Keeps walls and ceilings off the two propellers on one side of a mini quadcopter. 400,000 a year.

- Datum: floor under the aircraft's centre; x along the body, y outboard, z up, mm.
- Mounts on two motor pods with axes at x ±25.25, y 31.8. Their diameter grows from 7.3 at z 11.6 to 7.4 at z 16.3, where a stop sits on the outer side.
- On the side facing the body each pod has a duct, 3.4 wide, reaching 5.2 from the axis. That line lies at 67° to x.
- Opposite the duct is a barb, 1.2 wide and 0.2 proud, with its crest just below z 15.
- Blades sweep 20 radius between z 28 and 31.5. Hubs reach z 32.8.
- Goes on from below and comes off by hand, under 15 N a pod; design for a 10 N push.
- Stay within x ±60, y 70, z 40.

The barb sets the material: the collar must stretch over it many times, so PP with a 0.8 mm wall. Each collar follows the pod's taper with 0.05 mm of radial play and has a lobe for the duct, which stops it turning. A ledge clicks over the barb as the collar reaches the stop.

Two struts leave each collar, climb gently, clear below the blades, and then steeply outside the disc. They are 1.9 x 1.1 mm with a rib underneath for stiffness, and the collar's flange blends into their feet.

One rim joins both pods. It runs about 29 mm from each rotor axis, so a wall touches it 7 mm or more before a blade. Beside each rotor it climbs to nearly z 36, above the hub, so a ceiling touches it first too. Between the rotors it dips to about z 28.5. The mould parts along the struts and rim.

CAD program (CadQuery, mm):

```python
"""Guard."""

import math
import cadquery as cq

PIVOT_X, PIVOT_Y = 19, 17.1      # fold pivots
ARM = 16                         # pivot to rotor
ARM_ANGLE = 67                   # an open arm, from the body's long axis
ROTOR_X = PIVOT_X + ARM * math.cos(math.radians(ARM_ANGLE))
ROTOR_Y = PIVOT_Y + ARM * math.sin(math.radians(ARM_ANGLE))
DRAFT = 0.6
ARM_SEAM = 19.5
POD_D = 7.5
DUCT_R = 5.2
DUCT_W = 3.4
LOOP_R = 4.45
LOOP_LOW = 16.3
GUARD_BARB, GUARD_BARB_W, GUARD_LEDGE = 0.2, 1.2, 15.3
COLLAR_LOW, COLLAR_WALL, COLLAR_PLAY = 11.6, 0.8, 0.05
FLANGE_R, FLANGE_T, FLANGE_BLEND = 5.3, 1.3, 1.4
STRUT_ANGLES = (29, 103)         # about the rear rotor
STRUT_W, STRUT_T, STRUT_BEND = 1.9, 1.1, 3
STRUT_RIB_W, STRUT_RIB_H = 1.1, 0.7              # rib along each strut's underside
STRUT_NUB = 0.75                 # each strut ends in a nub on the rim
STRUT_KNEE = (22.7, 21.3)        # radius from the rotor, height
RIM_R = 28.9
RIM_T, RIM_EDGE = 1.1, 0.65
RIM_WAIST = [(0, 55.9, 28.5, 1.6, 10), (4, 56.0, 28.9, 1.6, 10), (8, 56.5, 30.0, 1.6, 11), (12, 57.4, 31.4, 1.6, 13), (16, 58.6, 32.6, 1.7, 16)]
RIM_ARC = [(100, 33.5, 1.9, 20), (90, 34.2, 2.3, 24), (80, 34.7, 2.5, 26), (70, 34.9, 2.6, 27), (60, 34.8, 2.6, 27), (50, 34.3, 2.5, 26),
           (40, 33.4, 2.2, 24), (30, 32.3, 1.8, 20), (22, 31.4, 1.4, 15), (16, 30.7, 0.9, 10)]
RIM_CURL = 0.7                   # the tips turn in by so much
TAN_DRAFT = math.tan(math.radians(DRAFT))


def polar(radius, angle, x=0.0, y=0.0):
    return x + radius * math.cos(math.radians(angle)), y + radius * math.sin(math.radians(angle))


def drafted(x0, x1, y0, y1, z0, z1):
    """A block with these sizes at z1 that grows toward z0."""
    grown = abs(z1 - z0) * TAN_DRAFT
    return (
        cq.Workplane("XY", origin=((x0 + x1) / 2, (y0 + y1) / 2, z0))
        .rect(abs(x1 - x0) + 2 * grown, abs(y1 - y0) + 2 * grown)
        .extrude(z1 - z0, taper=DRAFT)
    )


def pod_r(z):
    """The pod is widest at the seam between the halves of the arm."""
    return POD_D / 2 - abs(z - ARM_SEAM) * TAN_DRAFT


def lens_section(a, b, thick, edge):
    """A section from a to b with bowed faces and an upright land at each edge."""
    up = lambda p, dz: p + cq.Vector(0, 0, dz)
    mid = (a + b) * 0.5
    return cq.Wire.assembleEdges([
        cq.Edge.makeBezier([up(a, edge / 2), up(mid, thick - edge / 2), up(b, edge / 2)]),
        cq.Edge.makeLine(up(b, edge / 2), up(b, -edge / 2)),
        cq.Edge.makeBezier([up(b, -edge / 2), up(mid, edge / 2 - thick), up(a, -edge / 2)]),
        cq.Edge.makeLine(up(a, -edge / 2), up(a, edge / 2)),
    ])


def rim_radius(angle):
    return RIM_R - RIM_CURL * max(0, (40 - angle) / 24) ** 2 - 0.4 * max(0, (angle - 90) / 10)


def rim_chords():
    """Inner and outer edge at each station of the right guard's rim, from the front tip to the rear tip."""
    half = RIM_WAIST + [(*polar(rim_radius(angle), angle, ROTOR_X, ROTOR_Y), *rest) for angle, *rest in RIM_ARC]
    rows = [(-x, *rest) for x, *rest in half[:0:-1]] + half
    chords = []
    for k, (x, y, z, wide, bank) in enumerate(rows):
        before, after = rows[max(k - 1, 0)], rows[min(k + 1, len(rows) - 1)]
        out = cq.Vector(before[1] - after[1], after[0] - before[0], 0).normalized() + cq.Vector(0, 0, math.tan(math.radians(bank)))
        chords.append([cq.Vector(x, y, z) + out * (side * wide / 2) for side in (-1, 1)])
    return chords


def rim_edge(angle):
    """Radius and height of the rim's inner edge at that angle about the rear rotor, and its slopes across and along."""
    a, b = min(zip(RIM_ARC, RIM_ARC[1:]), key=lambda pair: abs(pair[0][0] + pair[1][0] - 2 * angle))
    z, wide, bank = (u + (v - u) * (angle - a[0]) / (b[0] - a[0]) for u, v in zip(a[1:], b[1:]))
    slope = math.tan(math.radians(bank))
    return rim_radius(angle) - wide / 2, z - slope * wide / 2, slope, (b[1] - a[1]) / math.radians(b[0] - a[0]) / RIM_R


def strut_path(angle):
    """Radius and height of a strut's middle in the flange, at its foot, at the knee and at the rim."""
    r, z, *_ = rim_edge(angle)
    return [(FLANGE_R - 0.9, LOOP_LOW - FLANGE_T / 2), (FLANGE_R + 1.2, LOOP_LOW - FLANGE_T / 2), STRUT_KNEE, (r + 0.2, z)]


def strut(angle):
    """The strut for that angle, laid along +x from the rotor's axis."""
    *path, knee, (r, z) = strut_path(angle)
    beyond = (r + 1, z + (z - knee[1]) / (r - knee[0]))
    _, _, bank, climb = rim_edge(angle)
    spine = cq.Wire.makePolygon([cq.Vector(x, 0, h) for x, h in (*path, knee, beyond)]).fillet(STRUT_BEND)
    w, t, corner = STRUT_W / 2, STRUT_T / 2, 0.25
    rib_top = STRUT_RIB_W / 2
    rib_low = rib_top - STRUT_RIB_H / math.tan(math.radians(78))
    bar = (
        cq.Workplane("YZ", origin=(path[0][0], 0, path[0][1]))
        .moveTo(w, corner - t)
        .lineTo(w, t - corner)
        .tangentArcPoint((w - corner, t), relative=False)
        .lineTo(corner - w, t)
        .tangentArcPoint((-w, t - corner), relative=False)
        .lineTo(-w, corner - t)
        .tangentArcPoint((corner - w, -t), relative=False)
        .lineTo(-rib_top, -t)
        .lineTo(-rib_low, -t - STRUT_RIB_H)
        .lineTo(rib_low, -t - STRUT_RIB_H)
        .lineTo(rib_top, -t)
        .lineTo(w - corner, -t)
        .tangentArcPoint((w, corner - t), relative=False)
        .close()
        .sweep(spine, transition="transformed")
    )
    top = cq.Plane(origin=(r, 0, z + STRUT_NUB), normal=(-bank, -climb, 1))
    return bar.intersect(cq.Workplane(top).rect(100, 100).extrude(-60))


def collar_shape(wall, low, high):
    """The taper of the pod with a lobe round its duct, grown by wall, and a lobe in the wall over its barb; the pod's axis is at the origin."""
    lobes = [(DUCT_R + 0.15, DUCT_W + 0.3, -1), (LOOP_R, GUARD_BARB_W + 0.6, 1)]
    shape = cq.Workplane(obj=cq.Solid.makeCone(
        pod_r(low) + COLLAR_PLAY + wall, pod_r(high) + COLLAR_PLAY + wall, high - low, pnt=cq.Vector(0, 0, low)))
    for reach, wide, side in lobes if wall else lobes[:1]:
        sections = []
        for z in (low, high):
            grown = wall - (LOOP_LOW - z) * 1.5 * TAN_DRAFT
            sections.append(
                cq.Sketch()
                .rect(reach + grown, wide + 2 * grown)
                .vertices()
                .fillet(wide / 4 + wall * 0.7)
                .reset()
                .moved(cq.Location(cq.Vector(side * (reach + grown) / 2, 0, z)))
            )
        shape = shape.union(cq.Workplane("XY").placeSketch(*sections).loft(ruled=True))
    return shape


def barb_channel():
    """Lets the pod's barb up to the ledge that clicks over it."""
    return drafted(POD_D / 2 - 1, pod_r(GUARD_LEDGE) + GUARD_BARB + 0.2, -GUARD_BARB_W / 2 - 0.2, GUARD_BARB_W / 2 + 0.2, COLLAR_LOW - 1, GUARD_LEDGE)


def make_flange():
    floor = cq.Workplane("XY", origin=(0, 0, LOOP_LOW - FLANGE_T))
    flange = floor.center(0.8, 0).circle(FLANGE_R - 0.4).extrude(FLANGE_T)
    # it blends into the foot of each strut
    for angle in STRUT_ANGLES:
        foot = cq.Workplane("XY", origin=(0, 0, LOOP_LOW - FLANGE_T)).box(
            FLANGE_R + 1.5, STRUT_W + 0.04, FLANGE_T, centered=(False, True, False))
        flange = flange.union(foot.rotate((0, 0, 0), (0, 0, 1), angle - ARM_ANGLE))
    return (
        flange.edges("|Z")
        .filter(lambda e: math.hypot(e.Center().x, e.Center().y) < FLANGE_R + 1 and abs(e.Center().y) > 0.1)
        .fillet(FLANGE_BLEND)
    )


def make_guard():
    rear = collar_shape(COLLAR_WALL, COLLAR_LOW, LOOP_LOW).union(make_flange())
    for angle in STRUT_ANGLES:
        rear = rear.union(strut(angle).rotate((0, 0, 0), (0, 0, 1), angle - ARM_ANGLE))
    rear = (
        rear.cut(collar_shape(0, COLLAR_LOW - 1, LOOP_LOW + 1))
        .cut(barb_channel())
        .rotate((0, 0, 0), (0, 0, 1), ARM_ANGLE)
        .translate((ROTOR_X, ROTOR_Y, 0))
    )
    rim = cq.Solid.makeLoft([lens_section(a, b, RIM_T, RIM_EDGE) for a, b in rim_chords()])
    return cq.Workplane(obj=rim).union(rear).union(rear.mirror("YZ"))


result = make_guard()
```
